A spring balancer hangs under the floor of a robot's turret and helps to hold the arm up. This part joins it to the floor and guides its rod. Heights are from the floor's underside.

- The floor is 14 mm thick, with a Ø36 H7 hole. Evenly round it, on Ø54, are four holes for M5 x 25 countersunk screws, which come from above with their heads flush.
- The Ø20 rod runs in a bought bush, 20 x 26 x 50. Its thicker end comes down to 64 mm.
- Below hangs a tube, 78 mm outside and 68.5 inside, with an M70 x 1.5 thread 16 mm deep at its mouth, which starts at -6 mm.
- A coil spring of 62 mm outside diameter and 6 mm wire pushes up against this part at -20 mm, with up to 800 N.
- A link pulls the rod sideways with up to 880 N, at 131 mm.
- Workshop dust. Make 20 a year.

The sideways pull acts high above the floor, so the guide should reach as close to it as the rod allows. The neck rises to 62 mm, 2 mm short of the rod's thick end, and holds the bush from 12 to 62.

The neck is Ø35.96 and centres the part in the floor. Around the bush it keeps a 5 mm wall. If the neck took all the side load, it would bend at the floor's top with 880 x 117 = 103 N m, or 31 MPa.

The side pull also tips the part with 115 N m. The spring, pressing the Ø78 flange to the floor, takes a quarter of it; four M5 threads on Ø54 take the rest, with up to 0.7 kN each. Below the flange is the M70 x 1.5 thread, with a relief groove so that the tube screws home. A Ø22 bore clears the rod.

Everything is round about one axis, so it is turned from C45, then drilled and tapped in a jig.

The part in CadQuery (millimetres):

```python
"""Balancer head."""

from math import ceil, radians, tan
import cadquery as cq

FIT = 0.04
PITCH = {3: 0.5, 4: 0.7, 5: 0.8, 6: 1, 8: 1.25, 10: 1.5, 12: 1.75, 16: 2, 20: 2.5}


def chamfered(profile):
    """Points (radius, z) of a turned profile given as (diameter, z) or (diameter, z, chamfer)."""
    tips, points = [cq.Vector(p[0] / 2, p[1]) for p in profile], []
    for k, corner in enumerate(profile):
        if len(corner) > 2:
            points += [tips[k] + (tips[n % len(tips)] - tips[k]).normalized() * corner[2] for n in (k - 1, k + 1)]
        else:
            points.append(tips[k])
    return [(p.x, p.y) for p in points]


def turned(profile):
    """A turned piece, revolved about Z."""
    return cq.Workplane("XZ").polyline(chamfered(profile)).close().revolve(360, (0, 0), (0, 1))


def tapped(d, depth):
    """A blind tapped hole down from the origin, with its tap drill and drill point."""
    drill = d - PITCH[d]
    drilled = depth + 2 * PITCH[d]
    return turned([(0, 0), (d, 0), (d, -depth), (drill, -depth), (drill, -drilled),
                   (0, -drilled - drill / 2 / tan(radians(70)))])


FLOOR_THICK = 14
BALANCER_NECK = 36
SCREW_D, SCREW_LENGTH, SCREW_CIRCLE = 5, 25, 54
CASE_D = 78
CASE_THREAD = 70
HEAD_FLANGE, HEAD_THREAD_H, NECK_TOP, GUIDE_BUSH = 6, 14, 62, (20, 26, 50)
BALANCER_HEAD = [(22, -HEAD_FLANGE - HEAD_THREAD_H, 0.5), (CASE_THREAD, -HEAD_FLANGE - HEAD_THREAD_H, 1), (CASE_THREAD, -HEAD_FLANGE - 3, 1),
                 (67.6, -HEAD_FLANGE - 3), (67.6, -HEAD_FLANGE), (CASE_D, -HEAD_FLANGE, 0.3), (CASE_D, 0, 0.5), (BALANCER_NECK - FIT, 0),
                 (BALANCER_NECK - FIT, NECK_TOP, 1), (GUIDE_BUSH[1], NECK_TOP, 0.5), (GUIDE_BUSH[1], NECK_TOP - GUIDE_BUSH[2]), (22, NECK_TOP - GUIDE_BUSH[2])]

hole = tapped(SCREW_D, ceil(SCREW_LENGTH - FLOOR_THICK + 1.5 * PITCH[SCREW_D])).val()
holes = cq.Workplane("XY").polarArray(SCREW_CIRCLE / 2, 45, 360, 4).eachpoint(lambda loc: hole.moved(loc))

result = turned(BALANCER_HEAD).cut(holes)
```
